This piece closes the rear of a finned servo motor and carries its rear bearing, brake and encoder cap. A robot has three such motors, so 4,500 are needed a year.

Dimensions are about the motor's axis; angles are from one common line.
- Frame: bore 126 mm, four M5 tie screws on a 144 mm circle, the first at 13.5°. The windings end 9 mm inside it and are 78 mm across their opening; the rotor ends 21 mm inside it.
- Rear bearing: 17 x 40 x 12 mm. Its outer ring must slide endwise under a spring washer that needs 1.5 mm between ring and brake.
- Brake: 88 mm across, 9 N m, three M4 screws on a 76 mm circle from 30°.
- Cap: 132 mm flange, 106 mm inside at its mouth, four M4 screws on a 122 mm circle from 45°.
- The motor's M8 mounting screws lie on a 165 mm circle from 45°, and their driver must pass.
- Winding leads and an earth screw need a place inside the cap.
- Outside diameter at most 160 mm.

4,500 a year pays for a die, so I cast it in A380 and machine only the frame register, the bearing seat, the earth screw's seat and the holes.

It is a disc of 157 mm with a web a little over 5 mm thick, enough for the M4 threads of brake and cap to go right through. A short lip, milled to 125.92 mm, centres it in the frame's bore. The cap's screws fall on that lip, so it is relieved round each of them.

The bearing sits in a boss that reaches forward into the motor. Its seat is bored 40 mm and 13.9 deep: 12 for the bearing, 1.5 for the washer and 0.4 to spare. There is no interference, so the ring can slide, and the brake shuts the seat.

Four 16 mm notches in the rim let the driver reach the mounting screws. An 8 mm hole passes the winding leads, and a bare spot-faced seat takes the M4 earth screw.

CAD program (CadQuery, mm):

```python
"""End bracket."""

import math
import cadquery as cq

DRAFT = 1.5
LEAD = 0.5
MILLED_SLIP = 0.08
CLEAR = {3: 3.4, 4: 4.5, 5: 5.5, 6: 6.6, 8: 9, 10: 11, 12: 13.5, 16: 18}
MOTOR_PCD = 165
FRAME_BORE = 126
TIE_PCD = 144
TIE_ANGLE = 13.5
BRACKET_T = 6
CAP_PCD = 122
BRAKE_PCD = 76
THIN_BEARINGS = {"6809": (45, 58, 7), "71810": (50, 65, 7)}
BEARINGS = {"6204": (20, 47, 14), "6203": (17, 40, 12), "688": (8, 16, 5), "608": (8, 22, 7), "698": (8, 19, 6), **THIN_BEARINGS}


def polar(r, degrees):
    return r * math.cos(math.radians(degrees)), r * math.sin(math.radians(degrees))


def spun(corners):
    """A section of corners (r, z) revolved about an axis."""
    return cq.Workplane("XZ").polyline(corners).close().revolve(360, (0, 0, 0), (0, 1, 0))


def bore(body, z, d, depth, lead=LEAD):
    """A flat-bottomed bore from a finished face, with a lead-in."""
    return body.cut(spun([(0, z), (0, z - depth), (d / 2, z - depth), (d / 2, z - lead), (d / 2 + lead, z)]))


CAP_SCREW_ANGLE = 45
PRELOAD_GAP = 1.5

BRACKET_D = 157
BRACKET_BOSS = -10.5
BRACKET_GATE = 76.8
REAR_SEAT = BEARINGS["6203"][2] + PRELOAD_GAP + 0.4  # the outer ring floats in it, on a spring washer behind which the brake shuts it
BRACKET_LEAD_HOLE, LEAD_HOLE = polar(48.5, 70), 8
MOTOR_EARTH = polar(48.5, 112)


def gate_flat(body, x):
    """Takes a flat off a die casting's rim, where its gate is cut."""
    return body.cut(cq.Workplane("XY", origin=(x + 10, 0, -1)).rect(20, 80).extrude(13, taper=-DRAFT))


def end_bracket_casting():
    r, top, low, lip = FRAME_BORE / 2, BRACKET_T, BRACKET_BOSS, BRACKET_T - REAR_SEAT + 0.5
    body = spun([
        (19.5, top), (BRACKET_D / 2 - 0.3, top), (BRACKET_D / 2, -0.5), (r + 0.7, -0.5), (r + 0.5, -3), (r - 2, -3), (r - 2.2, 0.7),
        (24.2, 0.7), (23.7, low), (17.3, low), (17.5, lip), (19, lip),
    ])
    body = body.edges("%CIRCLE").filter(lambda e: abs(e.Center().z - 0.7) < 0.01).fillet(0.6)

    # ways for the driver
    driver_way = cq.Solid.makeCone(8, 8.4, top + 3)
    body = body.cut(
        cq.Workplane("XY", origin=(0, 0, -2))
        .polarArray(MOTOR_PCD / 2, 45, 360, 4)
        .eachpoint(lambda loc: driver_way.moved(loc), True)
    )
    cap_recess = cq.Solid.makeCone(6.2, 6, 3.5)
    body = body.cut(
        cq.Workplane("XY", origin=(0, 0, -4))
        .polarArray(CAP_PCD / 2, CAP_SCREW_ANGLE, 360, 4)
        .eachpoint(lambda loc: cap_recess.moved(loc), True)
    )
    return gate_flat(body, BRACKET_GATE)


bearing = BEARINGS["6203"]
bracket = end_bracket_casting()

# register of the frame
bracket = bracket.cut(cq.Workplane("XY").circle(200).circle((FRAME_BORE - MILLED_SLIP) / 2).extrude(-4))

# bearing seat
bracket = bore(bracket, BRACKET_T, bearing[1], REAR_SEAT)

# tie screws
bracket = (
    bracket.faces(">Z").workplane(origin=(0, 0, BRACKET_T))
    .polarArray(TIE_PCD / 2, TIE_ANGLE, 360, 4)
    .hole(CLEAR[5])
)

# brake and cap screws
bracket = (
    bracket.faces(">Z").workplane(origin=(0, 0, BRACKET_T))
    .polarArray(BRAKE_PCD / 2, 30, 360, 3)
    .hole(4)
)
bracket = (
    bracket.faces(">Z").workplane(origin=(0, 0, BRACKET_T))
    .polarArray(CAP_PCD / 2, CAP_SCREW_ANGLE, 360, 4)
    .hole(4)
)

# earth screw, with its bare seat
bracket = (
    bracket.faces(">Z").workplane(origin=(0, 0, BRACKET_T))
    .pushPoints([MOTOR_EARTH])
    .cboreHole(4, 12, 0.4)
)

# way of the winding leads
bracket = (
    bracket.faces(">Z").workplane(origin=(0, 0, BRACKET_T))
    .pushPoints([BRACKET_LEAD_HOLE])
    .hole(LEAD_HOLE)
)

result = bracket
```
